We need the bed of a small linear stage, 3,000 a year. It carries a guide rail and an upright plate at each end, and bolts to a flat machine plate. Take sizes from the lead screw's axis and from mid-length.

- Rail: 12 wide, 195 long, underside 20.5 mm below the axis. Eight M3 screws at 25 mm pitch reach 4.5 mm below it. One side must locate it.
- Guide block: 27 wide, underside 17.5 mm below the axis.
- Plates: 6.5 thick, outer faces at ±105, feet 30 wide and 23 mm below the axis. Each has two M3 threads at ±101.2, 16 apart, and a central slot for a 3 mm dowel, 2.4 deep.
- Mounting: four M3 screws, 100 × 23 mm.
- Customers' sensors: two M3 screws on one side, at ±93 and 22 mm below the axis.

Loads are 39 N down on the rail and 100 N lengthwise on a plate, up to 31 mm above its foot. Indoors, dry.

The section is almost constant over 210 mm, so I extrude it in 6063-T6, saw it and mill the seats and holes. It is 30 mm wide and 11 mm high, which keeps its top 0.5 mm below the guide block.

The rail slot is 12.2 mm wide and 1.7 mm deep. The rail is pushed against one flank and the other stands 0.2 mm clear. Below it, 8.5 mm of metal takes the full 4.5 mm of each rail screw.

Steps 6.5 mm long and 5 mm deep place the plates lengthwise. They leave 6 mm of floor: 3.3 mm sinks the screw heads from below and 2.7 mm carries them. Each dowel is pressed 4 mm deep and stands 2 mm proud; a smaller hole under it lets it be driven out.

Rail seat and steps are cut in one set-up, because their relative heights set the screw's alignment. The 5.8 mm mounting counterbores leave 0.6 mm of wall at the sides, less at the mouths.

The part in CadQuery (millimetres):

```python
"""Base. X runs from one end, with mid-length at 105; Z runs up from the underside, with the lead screw's axis at 29."""

from math import radians, tan
import cadquery as cq

EDGE = 0.4
LEAD_IN = 0.3  # chamfer where a screw, a dowel or the rail enters, and across the ends
M3 = 3
M3_DRILL = 2.5
M3_CLEAR = 3.4
M3_CBORE = 6
TAP_RUN_OUT = 1  # drilled depth under a blind thread
DRILL_POINT = 140
BASE_L, WIDTH, BASE_H = 210, 30, 11
CHANNEL_W, CHANNEL_Z, CHANNEL_SLOPE = 22, 10.2, 60
SEAT_W, SEAT_Z = 12.2, 8.5  # the rail's slot, with the 1.7 shoulders of MGN12; the rail is pushed to the one away from the sensors, and the other stands clear
STEP_Z, PLATE_T = 6, 6.5
MOUNT_PITCH, MOUNT_CBORE_D, MOUNT_CBORE_DEPTH = (100, 23), 5.8, 3.5
SENSOR_PITCH, SENSOR_Z, SENSOR_THREAD = 186, 7, 4.5
FOOT_INSET = 3.8
FOOT_PITCH = 16
FOOT_CBORE_DEPTH = 3.3
DOWEL_L = 6
DOWEL_PROUD = 2
DOWEL_PRESS_D, DOWEL_DRILL_D = 2.98, 2.8  # reamed as deep as the dowel sits, and open below to drive it out
RAIL_W = 12
RAIL_PITCH = 25
RAIL_HOLES = 8
SEAT_Y = (SEAT_W - RAIL_W) / 2
RAIL_XS = [BASE_L / 2 + RAIL_PITCH * (i - (RAIL_HOLES - 1) / 2) for i in range(RAIL_HOLES)]
FOOT_XS = (FOOT_INSET, BASE_L - FOOT_INSET)
FOOT_YS = (-FOOT_PITCH / 2, FOOT_PITCH / 2)


def drill_point(d):
    return d / 2 / tan(radians(DRILL_POINT / 2))


def stepped(d, depth, inner_d, inner_depth, point=0):
    """The cutter of a stepped hole with its lead-in, hanging from the origin."""
    return (
        cq.Workplane("XZ")
        .polyline([
            (0, 0),
            (d / 2 + LEAD_IN, 0),
            (d / 2, -LEAD_IN),
            (d / 2, -depth),
            (inner_d / 2, -depth),
            (inner_d / 2, -inner_depth),
            (0, -inner_depth - point),
        ])
        .close()
        .revolve(360, (0, 0, 0), (0, 1, 0))
        .val()
    )


def tapped(depth):
    """A blind M3 thread."""
    return stepped(M3, depth, M3_DRILL, depth + TAP_RUN_OUT, drill_point(M3_DRILL))


def counterbored(cbore_depth, depth, cbore_d=M3_CBORE, d=M3_CLEAR):
    return stepped(cbore_d, cbore_depth, d, depth)


def base_section():
    """The extruded channel, across Y and Z."""
    top = CHANNEL_W / 2
    floor = top - (BASE_H - CHANNEL_Z) / tan(radians(CHANNEL_SLOPE))
    return (
        cq.Workplane("YZ")
        .polyline([
            (-WIDTH / 2, 0),
            (WIDTH / 2, 0),
            (WIDTH / 2, BASE_H),
            (top, BASE_H),
            (floor, CHANNEL_Z),
            (-floor, CHANNEL_Z),
            (-top, BASE_H),
            (-WIDTH / 2, BASE_H),
        ])
        .close()
    )


side = (
    cq.Workplane("XZ")
    .polyline([
        (0, 0),
        (BASE_L, 0),
        (BASE_L, STEP_Z),
        (BASE_L - PLATE_T, STEP_Z),
        (BASE_L - PLATE_T, BASE_H),
        (PLATE_T, BASE_H),
        (PLATE_T, STEP_Z),
        (0, STEP_Z),
    ])
    .close()
    .extrude(WIDTH, both=True)
    .edges("|Y and (<Z or >Z)")
    .chamfer(LEAD_IN)
)

seat = (
    cq.Workplane("YZ", origin=(0, SEAT_Y, 0))
    .polyline([
        (-SEAT_W / 2, SEAT_Z),
        (SEAT_W / 2, SEAT_Z),
        (SEAT_W / 2, CHANNEL_Z - LEAD_IN),
        (SEAT_W / 2 + LEAD_IN, CHANNEL_Z),
        (-SEAT_W / 2 - LEAD_IN, CHANNEL_Z),
        (-SEAT_W / 2, CHANNEL_Z - LEAD_IN),
    ])
    .close()
    .extrude(BASE_L)
)

base = base_section().extrude(BASE_L).edges("|X").fillet(EDGE).intersect(side).cut(seat)

rail_screw = cq.Workplane("XY", origin=(0, 0, SEAT_Z))
base = (
    base.copyWorkplane(rail_screw)
    .pushPoints([(x, 0) for x in RAIL_XS])
    .cskHole(M3, M3 + 2 * LEAD_IN, 90)
)

mount = counterbored(MOUNT_CBORE_DEPTH, BASE_H, MOUNT_CBORE_D)
base = (
    base.copyWorkplane(cq.Workplane("XY", origin=(BASE_L / 2, 0, BASE_H)))
    .rarray(*MOUNT_PITCH, 2, 2)
    .cutEach(lambda loc: mount.moved(loc), True)
)

dowel = counterbored(DOWEL_L - DOWEL_PROUD, STEP_Z, DOWEL_PRESS_D, DOWEL_DRILL_D)
base = (
    base.copyWorkplane(cq.Workplane("XY", origin=(0, 0, STEP_Z)))
    .pushPoints([(x, 0) for x in FOOT_XS])
    .cutEach(lambda loc: dowel.moved(loc), True)
)

foot = counterbored(FOOT_CBORE_DEPTH, STEP_Z)
underside = cq.Plane(origin=(0, 0, 0), xDir=(1, 0, 0), normal=(0, 0, -1))
base = (
    base.copyWorkplane(cq.Workplane(underside))
    .pushPoints([(x, y) for x in FOOT_XS for y in FOOT_YS])
    .cutEach(lambda loc: foot.moved(loc), True)
)

sensor = tapped(SENSOR_THREAD)
base = (
    base.copyWorkplane(cq.Workplane("ZX", origin=(BASE_L / 2, WIDTH / 2, SENSOR_Z)))
    .pushPoints([(0, -SENSOR_PITCH / 2), (0, SENSOR_PITCH / 2)])
    .cutEach(lambda loc: sensor.moved(loc), True)
)

result = base
```
